Tubes and flat bars are clamped by hand for laser cutting. This piece reaches from a block over the work, and carries the screw that presses on it. Datum: the middle of the block's top face; x points toward the work; millimetres.

- Block: top face 70 × 50, long side along x. Two M12 screws at x = ±18 hold the piece down.
- Pressure screw: M12, at x = 105, turned by a lever about 100 long with up to 200 N.
- Room: the lever's hub comes down to 33 above the block's top; width up to 70.
- The work lies under the screw, and may not be marked by the piece itself.
- Spatter; clamped many times a day.
- 160 a year.

200 N on the lever is 20 N m, and an M12 screw turns that into 20 / (0.2 × 0.012) = 8.3 kN. This bends the strap upward over the nearer holding screw, 87 mm away, with 725 N m.

The weakest section is there, through the 13.5 mm hole: 36.5 × 20 mm, or 2,430 mm³. The stress is 298 MPa. S235 would yield, so the strap is S355. A thicker one would take from the 13 mm that are left under the lever's hub.

The width is 50 mm, like the block. Both ends are round, and the whole is 168 mm long. The pressure screw's thread runs through the full 20 mm, about eleven turns, which suits daily use.

The outline is cut by laser from plate. The holes are drilled and tapped in a jig, since a thread wants a clean bore.

CAD program (FreeCAD, mm):

```python
"""Fixture strap."""

import FreeCAD as App
import Part
from FreeCAD import Vector

CLEAR = {3: 3.4, 4: 4.5, 5: 5.5, 6: 6.6, 8: 9, 10: 11, 12: 13.5, 16: 17.5, 20: 22}


def grid(xs, ys):
    return [(x, y) for x in xs for y in ys]


def both(v):
    return (-v, v)


REST_SCREWS = grid(both(18), (0,))
STRAP_W, STRAP_T, CLAMP_REACH, CLAMP_M = 50, 20, 105, 12


def holes(shape, spots, d, depth):
    return shape.cut([Part.makeCylinder(d / 2, depth, Vector(x, y, 0)) for x, y in spots])


def band(x1, x2, r):
    """The face inside a band stretched round two circles of radius r on the x axis."""
    a, b = Vector(x1, r, 0), Vector(x1, -r, 0)
    c, d = Vector(x2, -r, 0), Vector(x2, r, 0)
    edges = [
        Part.Arc(a, Vector(x1 - r, 0, 0), b).toShape(),
        Part.LineSegment(b, c).toShape(),
        Part.Arc(c, Vector(x2 + r, 0, 0), d).toShape(),
        Part.LineSegment(d, a).toShape(),
    ]
    return Part.Face(Part.Wire(edges))


def make_fixture_strap():
    """Reaches from the block over the work, and carries the pressure screw."""
    strap = band(REST_SCREWS[0][0] + 5, CLAMP_REACH, STRAP_W / 2).extrude(Vector(0, 0, STRAP_T))
    strap = holes(strap, REST_SCREWS, CLEAR[CLAMP_M], STRAP_T)
    strap = holes(strap, [(CLAMP_REACH, 0)], CLAMP_M, STRAP_T)
    return strap


result = make_fixture_strap()
Part.show(result)
```
